This part joins a router spindle to the vertical slide that carries it. Heights z are from one datum on the spindle, x from its axis.

- Spindle: body 144 wide; flat back face 75 behind the axis, with M8 threads 18 deep at x = ±50, z = -80 and 130.
- Slide: flat face 110 behind the axis, with M10 threads at x = ±90, z = -100, 20 and 150.
- The spindle must be set square to the table when it is first fitted, and return to that setting after it has been taken off.
- It comes off towards the front, with the slide left in place.
- Load: 1 kN in any direction at the cutter's tip, z = -340, plus 33 kg of spindle and tool.
- Moving mass counts. 60 a year.

The gap between spindle and slide is 35, so the part is a solid plate of that thickness, 210 x 300, in 6061. It weighs 6 kg, where steel would weigh 17. Both faces are milled parallel, since any taper would tilt the spindle.

The M8 screws go in from the back, with heads sunk 9 deep so that the plate lies flat on the slide. Six M10 screws go in from the front. At x = ±90 their heads clear the 144 wide body, so a key reaches them with the spindle on.

Their 11 mm holes let the plate turn about 0.2° for squaring from side to side; fore and aft the spindle relies on the parallel faces. Then two 8 mm dowel holes at z = -40 are reamed through plate and slide, and they keep the setting. With 1 kN pushing at the tip, 515 below the plate's top edge, the lowest screws see about 0.7 kN each.

CAD program (build123d, mm):

```python
"""Spindle plate. Its front face, against the spindle, lies on y = 0, 75 behind the spindle's axis; x and z are the brief's."""

from types import SimpleNamespace as Sizes
from build123d import *

UP = Vector(0, 0, 1)
BACK, FRONT = Vector(0, 1, 0), Vector(0, -1, 0)


def pair(half, middle=0):
    return (middle - half, middle + half)


def grid(xs, ys, zs=0):
    """All points with these coordinates; each is a number or a tuple."""
    xs, ys, zs = (v if isinstance(v, tuple) else (v,) for v in (xs, ys, zs))
    return [(x, y, z) for x in xs for y in ys for z in zs]


CLEAR = {3: 3.4, 4: 4.5, 5: 5.5, 6: 6.6, 8: 9, 10: 11, 12: 13.5, 16: 17.5}
SINK = {5: 10, 6: 11, 8: 15, 10: 18, 12: 20}
RAIL_25 = Sizes(wide=23, high=22, pitch=60, screw=6, sink=9, top=40, block=(48, 84), steel=58, under=5.5, holes=35, tap=9)
FIT = 0.02  # a dowel's hole is reamed this much under where it is pressed in, and over where it slips
CARRIAGE_Y = 200
Z_SPACER = (50, 25, 290)
Z_PLATE = (260, 25)
Z_PLATE_Y = CARRIAGE_Y - RAIL_25.top - Z_SPACER[1] - Z_PLATE[1]
SPINDLE_BACK = 75
SPINDLE_HOLES = (pair(50), (-80, 130))
TRAM, TRAM_Z, TRAM_HOLES = 210, (-125, 175), (pair(90), (-100, 20, 150))
TRAM_DOWELS = grid(TRAM_HOLES[0], 0, -40)  # reamed through both plates once the spindle is trammed
STAND = (Align.CENTER, Align.CENTER, Align.MIN)


def at(point, z=UP, x=None):
    return Plane(origin=point, x_dir=x, z_dir=z).location


def block(xs, ys, zs, mode=Mode.ADD):
    with Locations((sum(xs) / 2, sum(ys) / 2, sum(zs) / 2)):
        Box(*(abs(b - a) for a, b in (xs, ys, zs)), mode=mode)


def bosses(d, points, way, length, mode=Mode.ADD):
    with Locations(*[at(p, way) for p in points]):
        Cylinder(d / 2, length, align=STAND, mode=mode)


def holes(d, points, way, depth):
    bosses(d, points, way, depth, Mode.SUBTRACT)


def counterbored(m, points, way, through, sink=None):
    holes(CLEAR[m], points, way, through)
    holes(SINK[m], points, way, sink or m + 1)


thick = Z_PLATE_Y - SPINDLE_BACK
with BuildPart() as piece:
    block(pair(TRAM / 2), (0, thick), TRAM_Z)
    counterbored(8, grid(SPINDLE_HOLES[0], thick, SPINDLE_HOLES[1]), FRONT, thick)
    holes(CLEAR[10], grid(TRAM_HOLES[0], 0, TRAM_HOLES[1]), BACK, thick)
    holes(8 + FIT, TRAM_DOWELS, BACK, thick)

result = piece.part
```
